A robot's wrist swings on the end of its forearm. On one side, this part is the journal for that swing, and a small drive shaft runs through its middle.

Distances in mm along the swing axis, from the point where the drive shafts cross.
- Forearm: flat face at 37, bore of 32 inward from there, with an O-ring 32 × 1.5 at its mouth and four M3 threads on a 42 circle.
- Wrist: ball bearing 50 × 65 × 7 from 46 to 53, and the lip of a 50 mm shaft seal between 40.5 and 45.5.
- Drive shaft: 10 mm, at up to 5,000 rpm, in two ball bearings 10 × 19 × 5, at 21 to 26 and 48 to 53. Their outer rings must slide in.
- A gear of 34 mm diameter turns from 58 on.
- Radial load on the large bearing: 1.1 kN at peak.
- Grease inside, dust outside. 1,500 a year.

One turned piece can hold both bearings and be the journal, which keeps the drive shaft and the swing axis in line. A seal lip runs on it, so I choose C45 and grind the 50 mm diameter; aluminium would wear there.

A spigot of 31.96 mm goes 16 mm into the forearm's bore. The step to 50 mm lies on the forearm's face, and the journal runs from 37 to 53 mm under seal and bearing. The 1.1 kN acts 12.5 mm from the face and gives 14 N m, or 5 MPa in the spigot.

Both ends are bored to 19.02 mm for the small bearings, so their outer rings slide in. Between them a 22 mm long rib with a 16.5 mm bore sets their distance.

Four M3 screws pass through the journal's wall. Their heads are sunk by 1 mm and stay 3 mm below the gear. Their holes lie outside the O-ring and would let the gear's grease out at the forearm's face, so the step is set on liquid gasket.

The model, in FreeCAD:

```python
"""Cross shaft housing.

The solid stands along z: z = 0 is the spigot's inner end, 21 mm from the point where the drive shafts cross, and z points to the gear.
Levels along Y count from that point.
"""

import math

import FreeCAD as App
import Part
from FreeCAD import Vector

Z = Vector(0, 0, 1)
CLEARANCE = 3.4  # ISO 273, M3

EDGE = 0.3
PILOT_PLAY = 0.04
PRESS = 0.01
SLIP = 0.02
HEAD_Y = (-42, 37)
WRIST_GAP = 3
CHEEK_Y = (HEAD_Y[1] + WRIST_GAP, 53)
CARTRIDGE_D = 32
JOURNAL_D = 50
TWIST_MITRE_BACK = 21  # back of the gear's shim: from the apex
BEARING = {"6800": (10, 19, 5)}
CARTRIDGE_SEAT = BEARING["6800"][1] + SLIP
CARTRIDGE_L = CHEEK_Y[1] - TWIST_MITRE_BACK

spigot_r = (CARTRIDGE_D - PILOT_PLAY) / 2
journal_r = (JOURNAL_D + PRESS) / 2
seat_r = CARTRIDGE_SEAT / 2
bore_r = 16.5 / 2
shoulder = HEAD_Y[1] - TWIST_MITRE_BACK
lower_seat = BEARING["6800"][2]
upper_seat = CARTRIDGE_L - BEARING["6800"][2]

# The closed profile of the turned piece, with its square outer corners chamfered
profile = [
    (spigot_r - EDGE, 0),
    (spigot_r, EDGE),
    (spigot_r, shoulder),
    (journal_r - EDGE, shoulder),
    (journal_r, shoulder + EDGE),
    (journal_r, CARTRIDGE_L - EDGE),
    (journal_r - EDGE, CARTRIDGE_L),
    (seat_r + EDGE, CARTRIDGE_L),
    (seat_r, CARTRIDGE_L - EDGE),
    (seat_r, upper_seat),
    (bore_r + EDGE, upper_seat),
    (bore_r, upper_seat - EDGE),
    (bore_r, lower_seat + EDGE),
    (bore_r + EDGE, lower_seat),
    (seat_r, lower_seat),
    (seat_r, EDGE),
    (seat_r + EDGE, 0),
]
points = [Vector(r, 0, z) for r, z in profile]
housing = Part.Face(Part.makePolygon(points + points[:1])).revolve(Vector(0, 0, 0), Z, 360)

# Cap screws: clearance holes through the flange, with spot faces for the heads
spot_d, spot_depth = 6, 1
cuts = []
for angle in (45, 135, 225, 315):
    x = 42 / 2 * math.cos(math.radians(angle))
    y = 42 / 2 * math.sin(math.radians(angle))
    hole = Part.makeCylinder(CLEARANCE / 2, CARTRIDGE_L - shoulder + 2, Vector(x, y, shoulder - 1))
    spot_face = Part.makeCylinder(spot_d / 2, spot_depth + 1, Vector(x, y, CARTRIDGE_L - spot_depth))
    cuts += [hole, spot_face]

result = housing.cut(cuts).removeSplitter()
Part.show(result)
```
